Inside a robotic mower a motor carriage slides up and down two rods. This part holds everything at their upper end; 50,000 a year. The datum is the base plate's top, on the carriage's centre (x, y, z in mm).

- Base screws, 4.2 mm: (±70, ±67).
- Rods, 8 mm: (0, ±52), ending at z = 104. The rod at +52 must be free to shift 0.3 mm in y.
- Carriage: reaches 62 mm from the centre in x and y. Its rod bosses must stop at z = 94.5.
- Lead screw: (52, 0), in a bearing 13 mm across and 5 mm wide, at z = 90.5 to 95.5. It pushes up with at most 200 N.
- Gearmotor: (52, 31), face up at z = 95.5, with a 7 mm spigot and M3 screws 8.5 mm to either side in x.
- Gears, module 1, at z = 102 to 110: 44 teeth on the lead screw, 18 on the gearmotor.
- Height sensor: on top at (-50, 0), with 2.9 mm screws at y = ±17.
- Cables must reach the carriage from the sides.
- The lid is at z = 115.

Rods, screw and motor must keep their spacing, so one moulding locates all of them. Separate posts and a plate would add joints and errors. PA6-GF30 is stiff enough with 3 mm walls.

The tower is a box of 144 x 138 mm, and the underside of its roof is at z = 95.5. Four arches, 72 mm wide at the foot, let the cables through and leave four strong corners. Each corner ends in a foot with a base screw.

The rod sockets pass through the roof into bosses above it. One is round at 8.1 mm. The other is 0.7 mm longer in y, so the rods can't force the carriage to bind. Pads round the sockets stop the carriage at 94.5.

The bearing is pressed into a ring under the roof, so an upward push from the screw lands on the roof itself. The motor hangs below the same roof, which fixes the gears' centre distance.

The arches' edges lean, so one core can form them together with the inside.

The model, in FreeCAD:

```python
"""Lift tower. x and y are the brief's, but its z = 0, the base plate's top, lies at BASE_TOP = 130.5 here."""

import math
import FreeCAD as App
import Part
from FreeCAD import Vector

SIDES = (-1, 1)
WALL = 3
DRAFT = 1
COVE = 1.5
SQUEEZED = 1.5
TIGHT = 0.08
SMALL_PILOT = 2.3
SMALL_BOSS = 6.5
LARGE_CLEAR = 4.6
TUB_WALL = 4
HIGH_FLOOR = 122
FLOOR_TOP = HIGH_FLOOR + TUB_WALL
PLINTH_Z = FLOOR_TOP + SQUEEZED
HALL_HOLES = [(s * 17, 0) for s in SIDES]
CUT_HIGH = 75
CUP_TOP = 150
RODS, ROD_D = [(0, s * 52) for s in SIDES], 8
ROD_FLOAT = 0.7
SCREW_AT = (52, 0)
HOME_X = -50
GEAR_MODULE = 1
GEAR_TEETH = 44
PINION_TEETH = 18
PINION_AT = (SCREW_AT[0], GEAR_MODULE * (GEAR_TEETH + PINION_TEETH) / 2)
LIFT_MOTOR_SCREWS = [(PINION_AT[0] + s * 8.5, PINION_AT[1]) for s in SIDES]
TOWER_SCREWS = [(a * 70, b * 67) for a in SIDES for b in SIDES]
BASE_TOP, TOWER_UNDER = PLINTH_Z + WALL, 226
ROD_LENGTH = 104
ROD_SOCKET = BASE_TOP + ROD_LENGTH + 0.5
SCREW_BEARINGS = (BASE_TOP + 2, TOWER_UNDER - 5)
UP = Vector(0, 0, 1)


def outline(arcs):
    """A closed wire through the arcs, with straight lines between them."""
    edges = []
    for arc, following in zip(arcs, arcs[1:] + arcs[:1]):
        start = arc.valueAt(arc.LastParameter)
        end = following.valueAt(following.FirstParameter)
        edges += [arc, Part.makeLine(start, end)]
    return Part.Wire(edges)


def oblong(length, width, radius, z, grow=0, at=(0, 0)):
    a, b = length / 2 - radius, width / 2 - radius
    corners = ((a, b, 0), (-a, b, 90), (-a, -b, 180), (a, -b, 270))
    return outline([Part.makeCircle(radius + grow, Vector(at[0] + u, at[1] + v, z), UP, angle, angle + 90)
                    for u, v, angle in corners])


def prism(plan, root, tip, grow=0, at=(0, 0)):
    """The oblong extruded from the height root to the height tip, narrowing by the draft."""
    narrowing = (tip - root) * math.tan(math.radians(DRAFT))
    return Part.makeLoft([oblong(*plan, root, grow, at), oblong(*plan, tip, grow - narrowing, at)], True, True)


def bosses(spots, root, tip, diameter, draft=DRAFT):
    """Round features that have this diameter at their tip and widen toward their root."""
    height = abs(tip - root)
    wide = diameter / 2 + height * math.tan(math.radians(draft))
    axis = Vector(0, 0, tip - root)
    if draft:
        return [Part.makeCone(wide, diameter / 2, height, Vector(x, y, root), axis) for x, y in spots]
    return [Part.makeCylinder(wide, height, Vector(x, y, root), axis) for x, y in spots]


def level(edges, z):
    """Those of the edges that lie flat at this height."""
    return [edge for edge in edges if all(abs(vertex.Z - z) < 0.001 for vertex in edge.Vertexes)]


def floating_socket(mouth, floor):
    """The oblong room for the upper end of the rod at y = 52."""
    x, y = RODS[1]
    radius = (ROD_D + 0.1) / 2
    slot = outline([
        Part.makeCircle(radius, Vector(x, y + ROD_FLOAT / 2, mouth), UP, 0, 180),
        Part.makeCircle(radius, Vector(x, y - ROD_FLOAT / 2, mouth), UP, 180, 360),
    ])
    return Part.Face(slot).extrude(Vector(0, 0, floor - mouth))


TOWER_PLAN = (144, 138, 34)


def tower_outside():
    top = TOWER_UNDER + WALL
    outside = prism(TOWER_PLAN, BASE_TOP, top)
    outside = outside.makeFillet(COVE + WALL, level(outside.Edges, top))
    outside = outside.fuse(bosses(RODS, top, ROD_SOCKET + WALL, 14)).removeSplitter()
    outside = outside.makeFillet(COVE, [edge for edge in level(outside.Edges, top) if len(edge.Vertexes) == 1])
    pads = [prism((30, 28, 7), BASE_TOP, BASE_TOP + WALL, at=(x - math.copysign(8, x), y - math.copysign(7, y)))
            for x, y in TOWER_SCREWS]
    return outside.fuse(pads).removeSplitter()


def tower_hollow():
    stop, sensor = CUT_HIGH + CUP_TOP, [(HOME_X, x) for x, _ in HALL_HOLES]
    hollow = prism(TOWER_PLAN, BASE_TOP, TOWER_UNDER, -WALL)
    hollow = hollow.cut(bosses([SCREW_AT], TOWER_UNDER, SCREW_BEARINGS[1], 19))
    hollow = hollow.makeFillet(COVE, level(hollow.Edges, TOWER_UNDER))
    hollow = hollow.cut(bosses(RODS, TOWER_UNDER, stop, 14)
                        + bosses(sensor, TOWER_UNDER, TOWER_UNDER - 8, SMALL_BOSS))
    return hollow.fuse(bosses(RODS[:1], stop - 1, ROD_SOCKET, ROD_D + 0.1, 0)
                       + [floating_socket(stop - 1, ROD_SOCKET)]
                       + bosses([SCREW_AT], SCREW_BEARINGS[1] - 1, TOWER_UNDER, 13 - TIGHT, 0)).removeSplitter()


def tower_arches():
    crown = TOWER_UNDER - 18
    corners = [(-36, BASE_TOP - 1), (36, BASE_TOP - 1), (30, crown), (-30, crown), (-36, BASE_TOP - 1)]
    profile = Part.makePolygon([Vector(x, -63, z) for x, z in corners])
    arch = Part.Face(profile).extrude(Vector(0, 63 - 200, 0))
    arch = arch.makeFillet(16, [edge for edge in level(arch.Edges, crown) if abs(edge.CenterOfMass.x) > 1])
    return [arch.rotated(Vector(0, 0, 0), UP, turn) for turn in range(0, 360, 90)]


def tower_openings():
    top = TOWER_UNDER + WALL
    return [
        *bosses([(-5, 0)], top + 1, TOWER_UNDER - 1, 60),
        *bosses([SCREW_AT], top + 1, TOWER_UNDER - 1, 10.6, 0),
        *bosses([PINION_AT], top + 1, TOWER_UNDER - 1, 7.2, 0),
        *bosses(LIFT_MOTOR_SCREWS, top + 1, TOWER_UNDER - 1, 3.3, 0),
        *bosses([(HOME_X, x) for x, _ in HALL_HOLES], top + 1, top - 9, SMALL_PILOT, 0),
        *bosses(TOWER_SCREWS, BASE_TOP + WALL + 1, BASE_TOP - 1, LARGE_CLEAR, 0),
    ]


tower = tower_outside().cut([tower_hollow(), *tower_arches(), *tower_openings()])

result = tower.removeSplitter()
Part.show(result)
```
